Three hundred times a year we need a plug for the greasing port of a jack's guide tube; it keeps dust out and is taken out with a spanner whenever the nut inside is greased. The tube is 100 mm outside with an 85 mm bore, and the port is an M20 x 1 thread in a flat spot face 26 mm across, 48 mm from the tube's axis, on which a copper sealing ring of 20 x 24 x 1.5 mm lies. A bush slides past inside the bore with almost no play, and outside everything must stay within 67.5 mm of the tube's axis.

Both ends of this plug are limited: inside by the passing bush, outside by the room round the tube. The thread is 6.5 mm long. Less the 1.5 mm ring, 5 mm enters a wall that is 5.5 mm thick here, so the plug ends 0.5 mm short of the bore.

I turn it from 30 mm hexagon bar in free-cutting steel, so the spanner flats are there from the start. The hexagon is wider than the 26 mm spot face and would strike the tube before the ring was squeezed. A round collar, 25 mm across and 1.5 mm high, lifts it 1 mm clear of the tube's outside.

Under the collar a relief 1.6 mm wide gives the threading tool its run-out. It lies almost wholly within the sealing ring, so it costs hardly any thread in the wall. The top stands 57.5 mm from the tube's axis, and its corners are chamfered.

The part in CadQuery (millimetres):

```python
"""Grease plug. z = 0 is the collar's underside, which lies on the sealing ring 49.5 mm from the tube's axis; z points away from that axis."""

import math

import cadquery as cq

BREAK = 0.5
PLUG_AF = 30
PLUG_D = 36
PLUG_H = 8
PORT_D, PORT_SPOT, PLUG_COLLAR, PLUG_L, PLUG_RELIEF = 20, 26, 1.5, 6.5, 1.6


def barrel(d, z0, z1):
    return cq.Workplane("XY", origin=(0, 0, z0)).circle(d / 2).extrude(z1 - z0)


def hexagon(across_flats, z, height):
    return (
        cq.Workplane("XY", origin=(0, 0, z))
        .polygon(6, across_flats / math.cos(math.pi / 6))
        .extrude(height)
    )


def plug_blank():
    head = barrel(PLUG_D, PLUG_COLLAR, PLUG_H).faces(">Z").edges().chamfer(2)
    port = barrel(PORT_D, -PLUG_L, -PLUG_RELIEF).faces("<Z").edges().chamfer(BREAK)
    return (
        head
        .union(barrel(PORT_SPOT - 1, 0, PLUG_COLLAR))
        .union(barrel(PORT_D - PLUG_RELIEF, -PLUG_RELIEF, 0))
        .union(port)
    )


result = plug_blank().intersect(hexagon(PLUG_AF, -PLUG_L, PLUG_L + PLUG_H))
```
